Between a robot's flange and its picking tool sits a plate that also carries a 3D camera. Datum: the flange's axis and face, x toward the camera.

- Above: ISO 9409-1-50-4-M6, with a 31.5 mm recess 6 mm deep, four M6 threads 9 mm deep on a 50 mm circle at 45°, and a 6 mm dowel hole on that circle at 90°.
- Below: a round tool foot with a 20 mm spigot, 3 mm high. Four M6 × 25 screws hold foot and plate together on the flange; the foot takes up 3.5 mm of their length. They need at least 6 mm of thread.
- Camera bracket: a steel strip 13 mm high and 4 mm thick stands upright at x = 39, its middle 7 mm below the flange. Two M4 × 10 screws hold it, at y = ±8.
- A knock puts 150 N on the camera, up or down, 113 mm beyond x = 39.
- 1000 a year.

The M6 screws bound the thickness. With 25 mm of screw, 3.5 mm in the foot and threads 9 mm deep, the plate must be between 12.5 and 15.5 mm. At 14 mm the screws engage by 7.5 mm, and the edge is high enough for the 13 mm bracket.

It is a disc 84 mm across with a flat at x = 39. The flat is 31 mm wide, enough for both M4 screws. In a knock, 150 N × 113 mm = 17 N m tilts the bracket about its edge, 6.5 mm from the screws. That is 1.3 kN a screw, which the 6 mm of thread in 6061-T6 can carry.

A pilot 4 mm high centres the plate in the flange's recess, and a pressed dowel sets its angle. The 20 mm bore takes the foot's spigot.

Nearly every face is round about one axis, so the plate is turned from bar. Milling the flat and drilling follow.

CAD program (build123d, mm):

```python
"""Tool adapter. The flange's face, the datum, lies at z = -54.2."""

import math
from collections import namedtuple
from types import SimpleNamespace as Sizes
from build123d import *

FLANGE_REACH = 113.2
SLIP = 0.02
LEAD_IN = 0.5
SUNK = 0.3
PITCH = {2: 0.4, 2.5: 0.45, 3: 0.5, 4: 0.7, 5: 0.8, 6: 1, 10: 1.5}
CLEARANCE = {2: 2.4, 2.5: 2.9, 3: 3.4, 4: 4.5, 5: 5.5, 6: 6.6, 10: 11}
WRIST = Sizes(name="Wrist", tube=8, tube_bore=7, bush=9, shaft=12, shaft_bore=9.5, groove=11.45, circlip=1.2, clutch=15, tooth=21, pins=19.6, guides=20.5,
              mouth=29.2, slider=25.5, carrier=33, arm=22.8, pivot=25, solenoid=30, posts=35.5, post_angles=(90, 205, 330), heat_angles=(),
              code=Sizes(reader="iC-MU150", pole=1.5, pairs=32, r=17.3),
              board=39, gap=30, teeth=46, arch=14.5, centre_leads={"power": 34, "out": 28}, edge_leads={"power": 46, "in": 42}, brake_lead=23,
              plugs=Sizes(motor=(20, -2), centre_power=(13.5, 21), edge_power=(26, 18), data={"in": (18, -17), "out": (-5, 17)}, brake=(0, -16)))
SMALL = Sizes(name="Small", neck=43, belly=(45, 66), crown=43, height=118, branch_z=59, branch_x=47, flare=0.7, wall=3.3,
              rim=(63, 88, 104.5), trim=(75.5, 94, 108), cap_wall=2, cap_round=5, cap_fillet=1, pillar=(3, 48), pillars=37, pillar_angles=(60, 180, 300),
              spigot=34.5, spigot_bore=29.5, web=11, seam_screw=(3, 10), seam_grip=3.5, band_from=3, slide_ring=3,
              rear=WRIST, deck=61.5, floor=9, wave=Sizes(waves=3.5, thickness=0.4, free=14, newtons=50),
              gear=Sizes(size=17, series="standard", ratio=100, rated=24, lasting=39, peak=54, grams=760,
                         face=14.5, ring=18.2, seat=40.5, r=40, hub=30, pitch=21.5, bearing=16, width=4,
                         shaft=12.5, bore=9.5, cover=3.5, thread=3, bolts=37, bolt_length=30, output_bolts=26, output_length=10),
              motor=Sizes(r=30, stack=10, winding=4.5, rim=1.8, gap=21.5, bore=16.5, slots=18, torque=0.5, peak=1.4, rpm=4000, idle=6200, amps=5.5, grams=190,
                          lead=80, set_screw=(2, 6)))
FLANGE_FACE = SMALL.branch_z - FLANGE_REACH
FLANGE_RECESS = 15.75
FLANGE_BOLTS = 25
ADAPTER_R = 42
ADAPTER_T = 14
ADAPTER_FLAT = 39
Bore = namedtuple("Bore", "at d depth kind pitch", defaults=("plain", None))  # at: on the face, z out of the work


def polar(r, angle):
    return r * math.cos(math.radians(angle)), r * math.sin(math.radians(angle))


def spaced(count, start=0.0):
    return [start + 360 * n / count for n in range(count)]


def around(r, angles, z=0.0, down=False):
    """Places on a circle, looking up or down."""
    return [Pos(*polar(r, a), z) * Rot(180 * down, 0, 0) for a in angles]


def broken(corners):
    """An outline with its chamfers: a corner's third number is the size of its chamfer."""
    points = []
    for before, corner, after in zip(corners[-1:] + corners, corners, corners[1:] + corners[:1]):
        here = Vector(*corner[:2])
        ends = [here + (Vector(*p[:2]) - here).normalized() * corner[2] for p in (before, after)] if len(corner) > 2 else [here]
        points += [(p.X, p.Y) for p in ends]
    return points


def sketch_of(corners, plane=Plane.XZ):
    """A sketch from corners; on XZ these are (radius, height) of a turned piece."""
    with BuildSketch(plane) as sketch:
        with BuildLine():
            Polyline(broken(corners), close=True)
        make_face()
    return sketch.sketch


def tapped(places, d, depth, pitch=None):
    return [Bore(at, d, depth, "tap", pitch or PITCH[d]) for at in places]


def cleared(places, d, depth, kind="plain"):
    return [Bore(at, CLEARANCE[d], depth, kind) for at in places]


def sink_diameter(bore):
    return 2.24 * next(d for d, hole in CLEARANCE.items() if hole == bore.d)  # ISO 10642


def cutters(bores):
    """The room that each hole takes: a thread at its major diameter with the tap drill's run-out, a countersink with its cone."""
    solids = []
    for bore in bores:
        r, wall = bore.d / 2, [(bore.d / 2, 0.5), (bore.d / 2, -bore.depth)]
        if bore.kind == "tap":
            wall += [(r - bore.pitch / 2, -bore.depth), (r - bore.pitch / 2, -bore.depth - 2 * bore.pitch)]
        if bore.kind == "sunk":
            top = sink_diameter(bore) / 2 + SUNK
            wall = [(top, 0.5), (top, 0), (r, r - top), (r, -bore.depth)]
        outline = Wire.make_polygon([(x, 0, z) for x, z in [(0, 0.5), *wall, (0, wall[-1][1])]])
        solids.append(bore.at * Solid.revolve(Face(outline), 360, Axis.Z))
    return solids


def tool_bolts(z):
    return around(FLANGE_BOLTS, spaced(4, 45), z, down=True)


def tool_adapter_outline():
    low, pilot = FLANGE_FACE - ADAPTER_T, FLANGE_RECESS - SLIP  # ISO 9409-1-50-4-M6
    return [(10, low, LEAD_IN), (ADAPTER_R, low, 1), (ADAPTER_R, FLANGE_FACE, 1), (pilot, FLANGE_FACE), (pilot, FLANGE_FACE + 4, LEAD_IN), (10, FLANGE_FACE + 4, LEAD_IN)]


def bracket_screws(x):
    return [Pos(x, y, FLANGE_FACE - ADAPTER_T / 2) * Rot(0, 90, 0) for y in (-8, 8)]


def tool_adapter_holes():
    return [*cleared(tool_bolts(FLANGE_FACE - ADAPTER_T), 6, ADAPTER_T), Bore(Pos(0, FLANGE_BOLTS, FLANGE_FACE), 6, 8, "ream"),
            *tapped(bracket_screws(ADAPTER_FLAT), 4, 9)]


with BuildPart() as adapter:
    revolve(sketch_of(tool_adapter_outline()), Axis.Z)
    split(bisect_by=Plane.YZ.offset(ADAPTER_FLAT), keep=Keep.BOTTOM)
    add(cutters(tool_adapter_holes()), mode=Mode.SUBTRACT)

result = adapter.part
```
